A survey drone's hatches are each held at one end by an M3 screw driven from above, and this part gives that screw its thread. Take the screw's axis at the hatch's seat as datum. The seat is level, and the hatch lands on it with a round boss 10 mm across; 6 mm of screw reaches below. A flat upright plywood frame stands 6 mm from the axis, running across the aircraft. Its face is free for 22 mm below the seat and 19 mm to either side. Air suction pulls the hatch up with at most 10 N, and the battery hatch's screw is undone several times a day. Temperatures run from −20 to 70 °C. We need 120 a year.

The screw comes out daily, so the thread must be metal. A brass M3 insert, 6 mm long, is melted into a block of PA12. At 120 a year a powder print needs no tool, and nylon takes a hot insert well.

The block is 14 mm wide, 12 mm deep and 10 mm high. Half its depth is the 6 mm between axis and frame, so its back lies flat on the plywood and is bonded there. That face has about 130 mm², and 10 N shears it by less than 0.1 MPa.

The top carries the whole 10 mm boss. The insert's hole is 4 mm across and 7.5 mm deep, which leaves 1.5 mm for displaced plastic, 2.5 mm of floor and at least 4 mm of wall. The two lower edges that run away from the frame have 3 mm chamfers.

The part in FreeCAD (millimetres):

```python
"""Hatch block."""

import FreeCAD as App
import Part
from FreeCAD import Vector

HATCH_BLOCK = (14, 12, 10)


def holes(shape, seats, d, depth):
    return shape.cut([Part.makeCylinder(d / 2, depth, s, Vector(0, 0, -1)) for s in seats])


def insert_holes(shape, seats, size, length):
    return holes(shape, seats, size + 1, length + 1.5)


length, width, height = HATCH_BLOCK
ledge = Part.makeBox(length, width, height, Vector(-length / 2, -width / 2, -height))
bottom_edges = [
    e for e in ledge.Edges
    if abs(e.CenterOfMass.z + height) < 1e-6 and abs(e.CenterOfMass.y) < 1e-6
]
ledge = ledge.makeChamfer(3, bottom_edges)
ledge = insert_holes(ledge, [Vector(0, 0, 0)], 3, 6)

result = ledge
Part.show(result)
```
